The wheel of a small indoor robot turns on a 4 mm axle at (47.8, −5.3), and this outer half of the leg's gear case carries it in two bushes, 5.5 across, 3.25 deep, with flanges 9.5 × 0.75. In mm from the pivot axis in the seam (x to the wheel, y up, z outward), the axle's collar ends at z 10.1, and the wheel has a 43 bore from z 11.5 to its centre at z 33; 2.5 mm gear pins at (15.3, 2.4) and (33.1, −0.5) end at z 8.6 and 11, their gears at 0.5 and 7.1. An encoder board ends at z 0, with screws at (0, 0) and (−10, 0) and 1.7 holes at (−5, ±5); the inner half has 2.1 holes at (−15.1, 0) and (39.9, −19.1) and 2.6 screws at (−7, ±13) and (64.6, −8). The wheel brings 118 N at z 28.5; make 20,000 yearly.

The wheel's load acts at z 28.5, far outside the case, so I take the bearing out to it. A drum 36.6 mm across reaches to z 32 inside the wheel's bore, with 3.2 mm of room. One bush sits at z 11 and the other at z 32, so the load falls between them.

The bushes sit in a 9 mm boss, braced by four 1 mm ribs. Its bore narrows to 4.6 mm at z 21.5, because the mould forms it from both ends. The seats are 0.05 mm tight.

ABS moulds this in one piece with 1.6 mm walls. The outermost screw's boss runs on along the drum as a rib and still clears the wheel by 1 mm.

Blind holes trap the gear pins, with a small bump outside where the first one needs depth. The board rests on two posts that end in the seam, and two 1.5 mm pins hold it in place until it is screwed down.

CAD program (CadQuery, mm):

```python
"""Outer shell A."""

import math
import cadquery as cq

DRAFT = 0.6  # degrees, on every moulded wall
LEAD_IN, LONG_LEAD_IN = 0.3, 0.8  # chamfers on what goes together, and on what is put back by feel
LEG_W, LEG_END_R, LEG_WALL, LEG_EDGE, LEG_BEND = 34.8, 17.7, 1.6, 0.6, 15
LEG_FILLET, ROOT_FILLET = LEG_WALL / 2, LEG_WALL / 4  # inside corners between walls, and at the foot of a boss
EAR_FILLET, KNEE_FILLET = 2, 10
OUTER_Z = 9
DRUM_D, DRUM_Z = 36.6, 32
EARS, EAR_D = [(-7, 13), (-7, -13)], 8.8
TAIL_R, TAIL_ANGLE, TAIL_D, TAIL_RIB_D = 17, -9, 7.6, 7  # the last screw's ear runs on along the drum as a rib
MARKS, MARK_R, MARK_D, MARK_DEPTH, MARK_ANGLE = 5, 11.5, 5, 0.2, 58  # round recesses in the drum's face
SEAT_D, SEAT_Z = 5.2, 2  # counterbores of the case screws
PEG_D, PEG_L, PEG_BOSS_D = 2, 3, 4.2
BUMP_D = 5.4
BUMP_H = 1.4
BOARD_POSTS, ENCODER_Z, ENCODER_T = [(0, 0), (-10, 0)], -1.2, 1.2  # the posts end in the seam, on the board's face
POST_WEB = 1.2  # it ties the rear post to the peg's boss, so the mould has no fin there
BOARD_PINS = [(-5, -5), (-5, 5)]
BOARD_PIN_D = 1.5
BEARING_D, BEARING_BORE, BEARING_Z, BEARING_WAIST = 9, 4.6, 11, 21.5  # the axle's boss in the drum, with a bush at each end
MODULE = 0.5
PINION_TEETH, FIRST_TEETH, SECOND_TEETH, OUTPUT_TEETH = 12, 50, 60, 50
MESH_ANGLES = (9, -9.5, -18)  # lines of centres, from the motor to the axle
FIRST_Z = (-6.7, -4.5, 0.5)  # back of the wheel, its face, end of the pinion
SECOND_Z = (-3.7, -1, 7.1)
END_PLAY = 0.15
PIN_D = 2.5
FIRST_PIN, SECOND_PIN = (-9.4, 18), (-11, 22)  # where it starts, length
BUSH_D = 5.5
BUSH_L = 4
BUSH_GRIP = 0.05  # the axle's collar and the wheel keep the bushes in their seats
SMALL_SCREW = (2.2, 6.5, 4.2, 1.8)
SMALL_PILOT = 1.7
CASE_PILOT = 2.05
CASE_HOLE = 2.9


def polar(at, radius, angle):
    return at[0] + radius * math.cos(math.radians(angle)), at[1] + radius * math.sin(math.radians(angle))


def heading(at, to):
    return math.degrees(math.atan2(to[1] - at[1], to[0] - at[0]))


def toward(at, to, distance):
    return polar(at, distance, heading(at, to))


FIRST_AT = polar((0, 0), MODULE * (PINION_TEETH + FIRST_TEETH) / 2, MESH_ANGLES[0])
SECOND_AT = polar(FIRST_AT, MODULE * (PINION_TEETH + SECOND_TEETH) / 2, MESH_ANGLES[1])
AXLE_AT = polar(SECOND_AT, MODULE * (PINION_TEETH + OUTPUT_TEETH) / 2, MESH_ANGLES[2])
TAIL_AT = polar(AXLE_AT, TAIL_R, TAIL_ANGLE)
PEGS = [(-15.1, 0), polar(AXLE_AT, 15.9, -120)]


def posts(places, d, start, end, draft=DRAFT):
    """Round posts or pins, d across at height start, narrowing toward end."""
    length = abs(end - start)
    tip = d / 2 - length * math.tan(math.radians(draft))
    way = cq.Vector(0, 0, 1 if end > start else -1)
    solids = []
    for x, y in places:
        foot = cq.Vector(x, y, start)
        if draft:
            solids.append(cq.Solid.makeCone(d / 2, tip, length, foot, way))
        else:
            solids.append(cq.Solid.makeCylinder(d / 2, length, foot, way))
    return cq.Workplane("XY").newObject(solids)


def lead_in(places, d, mouth, way, size=LEAD_IN):
    """Chamfers of holes that run up (way 1) or down (-1) from the height of their mouths."""
    return posts(places, d + 2 * size, mouth, mouth + way * 2 * size, 45)


def rib(length, width, start, end):
    """A rib along x, width across at height start, widening toward end."""
    near = width / 2
    far = near + (end - start) * math.tan(math.radians(DRAFT))
    return (
        cq.Workplane("YZ")
        .polyline([(-near, start), (near, start), (far, end), (-far, end)])
        .close()
        .extrude(length)
    )


def rims(part, z, places, d):
    """The round edges at height z, about d across, that lie round the places."""
    level = part.edges("%CIRCLE").filter(lambda e: abs(e.Center().z - z) < 0.01).vals()
    return [
        edge
        for edge in level
        if abs(2 * edge.radius() - d) < 0.6
        and any((edge.arcCenter() - cq.Vector(at[0], at[1], z)).Length < 0.01 for at in places)
    ]


def valley(at, r, lobe, lobe_r, side):
    """Centre of the fillet between a circle and a lobe on its rim."""
    a, b, c = r + EAR_FILLET, lobe_r + EAR_FILLET, math.dist(at, lobe)
    turn = math.degrees(math.acos((a * a + c * c - b * b) / (2 * a * c)))
    return polar(at, a, heading(at, lobe) + side * turn)


def leg_outline(inset, z):
    """The gear case at height z: straight from the pivot, then bent down to the middle of the drum.
    The outer outline has the screws' ears."""
    shrink = z * math.tan(math.radians(DRAFT))
    half, radius = LEG_W / 2 - inset - shrink, DRUM_D / 2 - 0.1 - inset - shrink
    end_r, ear_r, x0 = LEG_END_R - inset - shrink, EAR_D / 2 - shrink, EARS[0][0]
    top, bottom = (polar(AXLE_AT, radius, turn - LEG_BEND) for turn in (90, -90))
    knees = [(p[0] - (y - p[1]) / math.tan(math.radians(LEG_BEND)), y) for p, y in ((top, half), (bottom, -half))]
    reach = [r * math.tan(math.radians(LEG_BEND / 2)) for r in (KNEE_FILLET - shrink, KNEE_FILLET + shrink)]

    outline = (
        cq.Workplane("XY", origin=(0, 0, z))
        .moveTo(*top)
        .lineTo(*polar(knees[0], reach[0], -LEG_BEND))
        .tangentArcPoint((knees[0][0] - reach[0], half), relative=False)
        .lineTo(x0, half)
    )
    if inset:  # the corners here lie within the ears' bosses
        turn = heading((0, 0), EARS[0])
        outline = (
            outline.lineTo(*EARS[0])
            .lineTo(*polar((0, 0), end_r, turn))
            .threePointArc((-end_r, 0), polar((0, 0), end_r, -turn))
            .lineTo(*EARS[1])
            .lineTo(x0, -half)
        )
    else:
        upper = valley((0, 0), LEG_END_R, EARS[0], EAR_D / 2, 1)
        lower = valley((0, 0), LEG_END_R, EARS[1], EAR_D / 2, -1)
        outline = (
            outline.tangentArcPoint(toward(EARS[0], upper, ear_r), relative=False)
            .tangentArcPoint(toward((0, 0), upper, end_r), relative=False)
            .tangentArcPoint(toward((0, 0), lower, end_r), relative=False)
            .tangentArcPoint(toward(EARS[1], lower, ear_r), relative=False)
            .tangentArcPoint((x0, -half), relative=False)
        )
    return (
        outline.lineTo(knees[1][0] - reach[1], -half)
        .tangentArcPoint(polar(knees[1], reach[1], -LEG_BEND), relative=False)
        .lineTo(*bottom)
        .close()
        .val()
    )


def tail_outline(z):
    """The last screw's ear at height z, from the middle of the drum."""
    shrink = z * math.tan(math.radians(DRAFT))
    drum_r, tail_r = DRUM_D / 2 - 0.1, TAIL_D / 2
    low, high = (valley(AXLE_AT, drum_r, TAIL_AT, tail_r, side) for side in (-1, 1))
    start, end = toward(AXLE_AT, low, drum_r - shrink), toward(TAIL_AT, low, tail_r - shrink)
    chord = (start[0] + end[0]) / 2, (start[1] + end[1]) / 2
    return (
        cq.Workplane("XY", origin=(0, 0, z))
        .moveTo(*AXLE_AT)
        .lineTo(*start)
        .threePointArc(toward(low, chord, EAR_FILLET + shrink), end)
        .tangentArcPoint(toward(TAIL_AT, high, tail_r - shrink), relative=False)
        .tangentArcPoint(toward(AXLE_AT, high, drum_r - shrink), relative=False)
        .close()
        .val()
    )


def leg(inset, end):
    """The drafted leg, from the seam to the height of end."""
    return cq.Workplane(obj=cq.Solid.makeLoft([leg_outline(inset, 0), leg_outline(inset, end)], True))


def before_drum(edge):
    """Whether an edge of the leg lies before the flat end that it has in the middle of the drum."""
    at, bend = edge.Center(), math.radians(LEG_BEND)
    return (at.x - AXLE_AT[0]) * math.cos(bend) - (at.y - AXLE_AT[1]) * math.sin(bend) < -0.01


def case():
    """One half of the gear case as a solid, from the seam to the outer face."""
    body = leg(0, OUTER_Z).faces(">Z").edges().filter(before_drum).fillet(LEG_EDGE)
    tail = (
        cq.Workplane(obj=cq.Solid.makeLoft([tail_outline(0), tail_outline(OUTER_Z)], True))
        .faces(">Z")
        .edges()
        .filter(lambda e: math.dist((e.Center().x, e.Center().y), TAIL_AT) < TAIL_D)
        .fillet(LEG_EDGE)
    )
    return (
        posts([AXLE_AT], DRUM_D, 0, DRUM_Z)
        .faces(">Z")
        .edges()
        .fillet(1)
        .union(body)
        .union(tail)
        .union(posts([TAIL_AT], TAIL_RIB_D, 0, DRUM_Z - 2))
    )


def outer_room():
    floor, drum_floor = OUTER_Z - LEG_WALL, DRUM_Z - LEG_WALL

    # the edges at the mouth stay sharp, the others are the moulding's inside corners
    drum = (
        posts([AXLE_AT], DRUM_D - 2 * LEG_WALL, 0, drum_floor)
        .cut(posts([TAIL_AT, SECOND_AT], BUMP_D, 0, drum_floor, -DRAFT))
        .cut(posts(PEGS, PEG_BOSS_D, 0, drum_floor, -DRAFT))
        .edges()
        .filter(lambda e: e.Center().z > 0.01)
        .fillet(LEG_FILLET)
        .cut(posts([AXLE_AT], BEARING_D, BEARING_Z, drum_floor, -DRAFT))
    )
    drum = drum.newObject(rims(drum, drum_floor, [AXLE_AT], BEARING_D)).fillet(LEG_FILLET)

    room = (
        leg(LEG_WALL, floor)
        .cut(posts(EARS, EAR_D - 1, 0, floor, -DRAFT))
        .cut(posts(PEGS, PEG_BOSS_D, 0, floor, -DRAFT))
        .edges()
        .filter(lambda e: e.Center().z > 0.01 and before_drum(e))
        .fillet(LEG_FILLET)
        .cut(posts(BOARD_POSTS, 2 * SMALL_SCREW[0], ENCODER_Z + ENCODER_T, floor, -DRAFT))
        .cut(posts([FIRST_AT], BUMP_D, FIRST_Z[2] + END_PLAY, floor, -DRAFT))
        .cut(posts([SECOND_AT], BUMP_D, SECOND_Z[2] + END_PLAY, floor, -DRAFT))
    )
    roots = rims(room, floor, BOARD_POSTS[:1], 2 * SMALL_SCREW[0]) + rims(room, floor, [FIRST_AT], BUMP_D)
    room = room.newObject(roots).fillet(ROOT_FILLET)
    web = rib(BOARD_POSTS[1][0] - PEGS[0][0], POST_WEB, ENCODER_Z + ENCODER_T, floor)
    room = room.cut(web.translate((PEGS[0][0], 0, 0))).union(drum)
    for turn in (-55, 55, 110, 180):  # ribs that brace the axle's boss
        brace = rib(DRUM_D / 2, 1, BEARING_Z + 8, drum_floor)
        brace = brace.rotate((0, 0, 0), (0, 0, 1), MESH_ANGLES[2] + turn).translate((AXLE_AT[0], AXLE_AT[1], 0))
        room = room.cut(brace)
    return room


def make_outer_shell_a():
    shell = (
        case()
        .cut(outer_room())
        .union(posts([*BOARD_POSTS, FIRST_AT], BUMP_D, OUTER_Z, OUTER_Z + BUMP_H, 10))
        .edges("%CIRCLE")
        .filter(lambda e: abs(e.Center().z - OUTER_Z - BUMP_H) < 0.01)
        .fillet(0.5)
        .union(posts(PEGS, PEG_D, 0, -PEG_L, 2))
        .union(posts(BOARD_PINS, BOARD_PIN_D, ENCODER_Z, OUTER_Z - LEG_WALL, -DRAFT))
        .union(posts(BOARD_PINS, BOARD_PIN_D, ENCODER_Z, ENCODER_Z - LONG_LEAD_IN, 20))
    )
    for end in (0, DRUM_Z):
        shell = shell.cut(posts([AXLE_AT], BEARING_BORE, BEARING_WAIST, end, -DRAFT))
    for start, way in ((BEARING_Z, 1), (DRUM_Z, -1)):
        shell = shell.cut(posts([AXLE_AT], BUSH_D - BUSH_GRIP, start, start + way * BUSH_L, 0))
        shell = shell.cut(lead_in([AXLE_AT], BUSH_D, start, way))
    marks = [polar(AXLE_AT, MARK_R, MARK_ANGLE + k * 360 / MARKS) for k in range(MARKS)]
    shell = (
        shell.cut(posts(marks, MARK_D, DRUM_Z, DRUM_Z - MARK_DEPTH, 10))
        .cut(posts([FIRST_AT], PIN_D + 0.02, sum(FIRST_PIN) + 0.3, 0, -DRAFT))
        .cut(posts([SECOND_AT], PIN_D + 0.02, sum(SECOND_PIN) + 0.3, 0, -DRAFT))
    )
    for at, gear in ((FIRST_AT, FIRST_Z), (SECOND_AT, SECOND_Z)):
        shell = shell.cut(lead_in([at], PIN_D, gear[2] + END_PLAY, 1))
    cores = [polar(SECOND_AT, 0.7, MESH_ANGLES[2]), TAIL_AT]
    return (
        shell.cut(posts(cores, 3, DRUM_Z, sum(SECOND_PIN) + 2))  # cores the pin's boss and the rib
        .cut(posts(BOARD_POSTS, SMALL_PILOT, 0, OUTER_Z - LEG_WALL + 0.4))
        .cut(posts(BOARD_POSTS, 1.2, OUTER_Z - LEG_WALL, OUTER_Z + BUMP_H, 0))
        .cut(posts(EARS, CASE_HOLE, 0, SEAT_Z, 0))
        .cut(posts(EARS, SEAT_D, SEAT_Z, OUTER_Z, -DRAFT))
        .cut(posts([TAIL_AT], CASE_PILOT, 0, OUTER_Z - LEG_WALL))
    )


result = make_outer_shell_a()
```
